On the palm side of the little finger's middle link there is a shallow recess above the tendon's tunnel, and it needs a lid. The recess is 6.5 x 9.3 mm with corners of 1.2 mm radius, and in the middle its floor lies 1.2 mm below the link's surface. The link slopes and is rounded there, so the recess is 1.4 mm deep at the end toward the palm, 0.8 mm at the end toward the fingertip and 0.6 mm at that end's corners. In the middle of the floor is a 1.6 mm pilot hole, 6 mm deep, for a countersunk thread-forming screw 2 x 6 mm with a 4 mm, 90° head.

Objects that the hand holds slide across the lid, so nothing may catch, and it may stand no more than 0.6 mm above the link. It carries no load beyond that rubbing. It should be easy to tell from the white link. Ten a year.

A small flat lid that bears no load, ten times a year, is a print: blue PETG, solid, with its back on the bed so that the seating face is flat.

The outline is 6.2 x 9 mm with 1.2 mm corners, which leaves 0.15 mm all round in the recess. I make it 1.6 mm thick. The 90° countersink for the 4 mm head goes 0.9 mm deep to a 2.2 mm hole, so 0.7 mm of plastic stays under the head. A lid flush with the link, 1.3 mm thick at most even in the deeper recess that I ask for below, would leave only 0.4 mm there.

It therefore stands 0.3 mm proud in the middle, 0.4 mm at the ends and at most 0.5 mm near the corners. A 0.6 mm chamfer round the top edge helps objects slide over it. The upright edge below is 1 mm high, about as much as the recess is deep at its long sides and at the fingertip end's corners, so it ends level with the link. With a 0.3 mm chamfer, 0.3 mm of it would stand out there to catch on.

For this the recess's floor has to follow the link's slope. In a recess only 0.8 mm deep at the fingertip end, the lid would stand about 0.8 mm proud there, where 0.6 mm is allowed. I therefore ask the link's designer to tilt the recess, with its pilot hole, 4° about the middle of its floor, so that it goes deeper toward the fingertip, and to sink it 0.1 mm more. It is then 1.3 mm deep in the middle, 1.2 mm at both ends and 1 mm at the fingertip end's corners, and at least 0.8 mm of the link stays over the tendon's tunnel. The lid is drawn for that recess.

CAD program (CadQuery, mm):

```python
"""Short cord cover."""

import cadquery as cq

LEAD = 0.6  # chamfer round the top; the upright edge below it ends level with the link
COVER_WIDTH = 6.2
COVER_THICK = 1.6
COVER_SHORT = 9
COVER_CORNER = 1.2
COVER_SCREW = 2
length = COVER_SHORT

cover = (
    cq.Workplane("XY")
    .rect(COVER_WIDTH, length)
    .extrude(COVER_THICK)
    .edges("|Z")
    .fillet(COVER_CORNER)
    .faces(">Z")
    .edges()
    .chamfer(LEAD)
    .faces(">Z")
    .workplane(origin=(0, 0, COVER_THICK))
    .cskHole(2 * 1.1, 2 * COVER_SCREW, 90)
)

result = cover
```
